On a welding robot's elbow, a small servo motor and a bearing boss stand side by side on a flat plate. They need a cover against spatter, dust and knocks.

Positions are in mm from the boss's centre on the plate's face, with y toward the motor:

- The plate is 118 wide and 172 long, with its middle at y = 23.
- It has four tapped M4 holes, at x = ±51 and y = -55 and 101.
- The boss is 46 in diameter and 36 high.
- The motor stands at y = 60. It is 60 square at its foot and 94 high, and its plugs face the boss.
- Two leads, 6 and 4 in diameter, leave on the -x side near y = 25, just above the plate.
- The cover must come off with the leads still plugged in.
- Hot spatter must not set it alight. Grease and the thread-locking compound of screws under its rim must not crack it.
- The joint must stay tight through years of vibration.
- 1,500 are needed a year.

Spatter, grease and locking compound settle the material: PBT with 30 % glass, in a V0 grade. I mould it, since one shot gives the hood, its flange and the lead opening.

The hood is 100 mm high with 2.5 mm walls, which leaves 3.5 mm above the motor. The boss is much lower, so the roof slopes down over it to about 16 mm at that end. The sides lean in 14 mm over the height, about 8°, so the part leaves the mould easily. Edges are rounded 8 mm outside and 5.5 mm inside, which keeps the wall even.

The hood's corners are cut off by 28 mm. That leaves room for the four screws on the flange, outside the hood. Plastic creeps under a screw head, so each 6.2 mm hole takes a metal sleeve as high as the 3.5 mm flange, and the sleeve bears the clamping force. But an M4 socket head is 7 mm across, so it overlaps the plastic by only 0.4 mm all round, and by less if the screw sits off centre. That is too little to hold the flange through years of vibration, so each screw gets a 9 mm washer under its head, which overlaps by 1.4 mm. The washer is 0.8 mm thick, so an M4 × 10 screw still reaches 5.7 mm into the plate.

An 18 × 10 mm notch, open at the foot, lets the cover lift off over the leads. The leads alone fill less than a quarter of it, and would leave about 150 mm² open to dust and spatter. So a slit silicone grommet fills the notch, with holes of 6 and 4 mm for the leads and a 2.3 mm groove that grips the 2.5 mm wall. It reaches 0.5 mm below the cover's foot, so the plate presses it tight, and it can stay on the leads when the cover lifts off. Its soft lips spread at the foot, where the flange makes the wall up to 3.4 mm thick. The gate is at the tall end, so the fibres lie lengthwise and the long part warps less.

The model, in FreeCAD:

```python
"""J4 motor cover."""

import FreeCAD as App
import Part
from FreeCAD import Vector
import math


def grid(xs, ys):
    return [(x, y) for x in xs for y in ys]


J4_PLATE_SIZE = (118, 172)
J4_PLATE_MIDDLE = (0, 23)
HOOD_HEIGHT, HOOD_NOSE, HOOD_CORNER, HOOD_WALL, HOOD_EAR = 100, (14, 84), 28, 2.5, 3.5
HOOD_SCREWS, HOOD_SLEEVE = grid((-51, 51), (-55, 101)), 6  # a 9 mm washer under each head holds the flange


def prism(points, x0, x1):
    """A profile of (y, z) points, extruded from x0 to x1."""
    corners = [Vector(x0, y, z) for y, z in points]
    return Part.Face(Part.makePolygon(corners + corners[:1])).extrude(Vector(x1 - x0, 0, 0))


def oblong(width, height, radius, z, centre=(0, 0)):
    """The wire of a rectangle with round corners at height z."""
    a, b = width / 2 - radius, height / 2 - radius
    arcs = []
    for i, j, start in ((-1, -1, 180), (1, -1, 270), (1, 1, 0), (-1, 1, 90)):
        middle = Vector(centre[0] + i * a, centre[1] + j * b, z)
        angles = [math.radians(start + turn) for turn in (0, 45, 90)]
        arcs.append([middle + Vector(radius * math.cos(t), radius * math.sin(t), 0) for t in angles])
    edges = []
    for k, arc in enumerate(arcs):
        edges.append(Part.Arc(*arc).toShape())
        edges.append(Part.LineSegment(arc[2], arcs[(k + 1) % 4][0]).toShape())
    return Part.Wire(edges)


def octagon(width, height, corner, z, centre=(0, 0)):
    """The wire of a rectangle with cut corners at height z."""
    a, b = width / 2, height / 2
    half = [(a, corner - b), (a, b - corner), (a - corner, b), (corner - a, b)]
    points = [Vector(centre[0] + s * x, centre[1] + s * y, z) for s in (1, -1) for x, y in half]
    return Part.makePolygon(points + points[:1])


def j4_plate_outline(z, inset=0):
    return oblong(J4_PLATE_SIZE[0] - 2 * inset, J4_PLATE_SIZE[1] - 2 * inset, 9 - inset, z, J4_PLATE_MIDDLE)


HOOD_NOTCH = (18, 10, 24)  # width, height, place of the way for the J4 motor's cables; a slit grommet fills it


def hood_shape(inset):
    """The outside of the J4 motor cover, or with an inset the room in it."""
    (width, length), start = J4_PLATE_SIZE, J4_PLATE_MIDDLE[1] - J4_PLATE_SIZE[1] / 2

    def plan(z, less, corner=HOOD_CORNER):
        return octagon(width - 2 * less, length - 2 * less, corner - 0.6 * inset, z, J4_PLATE_MIDDLE)

    drop, slope = inset * 1.5, (HOOD_HEIGHT - HOOD_NOSE[0]) / HOOD_NOSE[1]
    hood = Part.makeLoft([plan(0, inset), plan(HOOD_HEIGHT - inset, inset + 14, 20)], True, True)
    hood = hood.cut(prism([(start - 5, HOOD_NOSE[0] - 5 * slope - drop), (start + 100, HOOD_NOSE[0] + 100 * slope - drop), (start - 5, 200)], -100, 100)).removeSplitter()
    return hood.makeFillet(8 - inset, [e for e in hood.Edges if e.CenterOfMass.z > 1])


def hood_notch():
    width, height, place = HOOD_NOTCH
    return prism([(place - width / 2 - 1, -1), (place + width / 2 + 1, -1), (place + width / 2, height), (place - width / 2, height)], -70, -45)


# glass-filled PBT bears spatter, grease and the locking compound of the screws under its rim
cover = hood_shape(0)
rim = Part.makeLoft([j4_plate_outline(0, -0.5), j4_plate_outline(HOOD_EAR, -0.4)], True, True)
cover = cover.fuse(rim).removeSplitter()
cover = cover.cut(hood_shape(HOOD_WALL))
for x, y in HOOD_SCREWS:
    cover = cover.cut(Part.makeCylinder((HOOD_SLEEVE + 0.2) / 2, HOOD_EAR, Vector(x, y, 0)))
cover = cover.cut(hood_notch()).removeSplitter()

result = cover
Part.show(result)
```
